When the electronics of our car charger are pushed onto their wall plate, blades on the circuit board enter spring contacts and bring in the supply. This is the blade for the three phases and neutral, 32 A each for hours, at −30 to +50 °C.

Measure from the board's rear face, backward.

- Board: 1.6 mm thick. The blade is soldered in a slot 2.3 mm wide with a straight length of 4.8 mm and round ends.
- Housing: the blade passes an opening of 9.9 × 2.9 mm that ends at 10 mm.
- Spring contact: two jaws, 12 mm wide, that grip a 2 mm blade at 19 mm. Behind that the space is free to 44 mm.
- Sequence: the separate earth blade reaches its jaws 11 mm before the board is home. This one must make contact at least 5 mm later.

The installer pushes the board on blind, and the joint is remade only when electronics are changed. Make 160,000 a year.

The blade has to carry 32 A with little heat, find its opening and make after earth. I stamp it from 2 mm copper, the thickness that the jaws grip, and silver it by 5 µm for a low contact resistance.

It is 9 mm wide, which leaves 0.45 mm on each side in the 9.9 mm opening. That gives 18 mm², or 32 / 18 = 1.8 A/mm². The narrowest section is the soldered tang, 4.8 × 2 mm, at 3.3 A/mm².

The length behind the board is 24 mm. The tip passes the jaws' grip line by 5 mm, so the contact survives a board that stops a little short, and it makes 11 − 5 = 6 mm after earth.

Over the last 3 mm the width tapers to 5 mm, which leads the blade into the opening. The taper ends at 21 mm, so the jaws at 19 mm grip the full width. Shoulders beside the tang stop the blade at the board, and the 4 mm tang stands 2.4 mm out of the far side for solder.

CAD program (FreeCAD, mm):

```python
"""Contact blade."""

import FreeCAD as App
import Part
from FreeCAD import Vector

BLADE_W = 9
BLADE_T = 2
BLADE_L = 24
TANG_W = 4.8
TANG_L = 4
BLADE_R = 1


def blade_outline(length):
    half = [(BLADE_W / 2 - 2, -length), (BLADE_W / 2, 3 - length), (BLADE_W / 2, 0), (TANG_W / 2, 0), (TANG_W / 2, TANG_L)]
    return half + [(-x, y) for x, y in half[::-1]]


length = BLADE_L

points = [Vector(x, y, -BLADE_T / 2) for x, y in blade_outline(length)]
blank = Part.Face(Part.makePolygon(points + points[:1]))
blade = blank.extrude(Vector(0, 0, BLADE_T))

corners = [e for e in blade.Edges if abs(e.Vertexes[0].Z - e.Vertexes[-1].Z) > BLADE_T / 2]
blade = blade.makeFillet(BLADE_R, corners)

result = blade
Part.show(result)
```
